- Joins the moving end of a cable drag chain to a travelling box tube.
- Datum: the tube's cut end and its underside. The tube is aluminium, 100 mm wide.
- The chain's end bracket stands on a 22 mm riser, 59 mm out from the tube's end, level with the tube's underside. Two M6 x 40 screws, 74 mm apart, come down through 8 mm of bracket and the riser.
- A guide rail runs 12.5 mm below the tube's underside, and must not be touched.
- The tail carries the chain's end and its cables at up to 2 m/s.
- 12 a year.

The chain has to land level with the tube's underside but beyond its end, so a flat tongue under the tube does the job. It is cut from aluminium plate, to weld to the aluminium tube.

The thickness has limits on both sides. The screws have 40 - 30 = 10 mm left for a thread, and the rail is 12.5 mm away. A 10 mm plate uses all of the thread and runs 2.5 mm clear of the rail.

The tongue is 180 mm long: 90 mm lie under the tube for the welds, and 90 mm stand out for the chain. At 90 mm wide it leaves 5 mm of the tube's underside on each side, where a fillet weld can sit. Two M6 threads, 74 mm apart, are its only holes.

The model, in build123d:

```python
"""Carrier tail. The tube's cut end is at y = 890, and the tube runs on from there toward +y; its underside is at z = 10."""

from build123d import *

CARRIER_W = 100
LINK_SCREWS = [(41, -37), (41, 37)]
CHAIN_END = 790
TAIL_T = 10
TAIL_Z = (800, 980)
HIGH = (Align.CENTER, Align.CENTER, Align.MAX)


def level(z):
    return Plane.XY.offset(z)


def spots(plane, places, under=False):
    """Places on a face, with z out of it; under: on a face that looks the other way."""
    return [plane.location * Pos(x, y) * Rot(180 * under, 0, 0) for x, y in places]


def holes(where, d, depth, lead=0):
    with Locations(*where):
        Cylinder(d / 2, depth, align=HIGH, mode=Mode.SUBTRACT)
        if lead:
            Cone(d / 2, d / 2 + lead, lead, align=HIGH, mode=Mode.SUBTRACT)


def outline(points, plane=Plane.XY, radius=0):
    if sum(a[0] * b[1] - a[1] * b[0] for a, b in zip(points, [*points[1:], points[0]])) < 0:
        points = points[::-1]
    with BuildSketch(plane) as sketch:
        Polygon(*points, align=None)
        if radius:
            fillet(sketch.vertices(), radius)
    return sketch.sketch


def oblong(xs, ys, plane=Plane.XY, radius=0):
    return outline([(xs[0], ys[0]), (xs[1], ys[0]), (xs[1], ys[1]), (xs[0], ys[1])], plane, radius)


def across(width):
    return -width / 2, width / 2


def plate(sketch, thickness, *drilled):
    """A flat piece with through holes, given as (places, diameter)."""
    with BuildPart() as part:
        extrude(sketch, thickness)
        for places, d in drilled:
            holes(spots(level(thickness), places), d, thickness)
    return part.part


TAIL_HOLES = [(y, CHAIN_END + x) for x, y in LINK_SCREWS]

result = plate(oblong(across(CARRIER_W - 10), TAIL_Z, radius=5), TAIL_T, (TAIL_HOLES, 6))
```
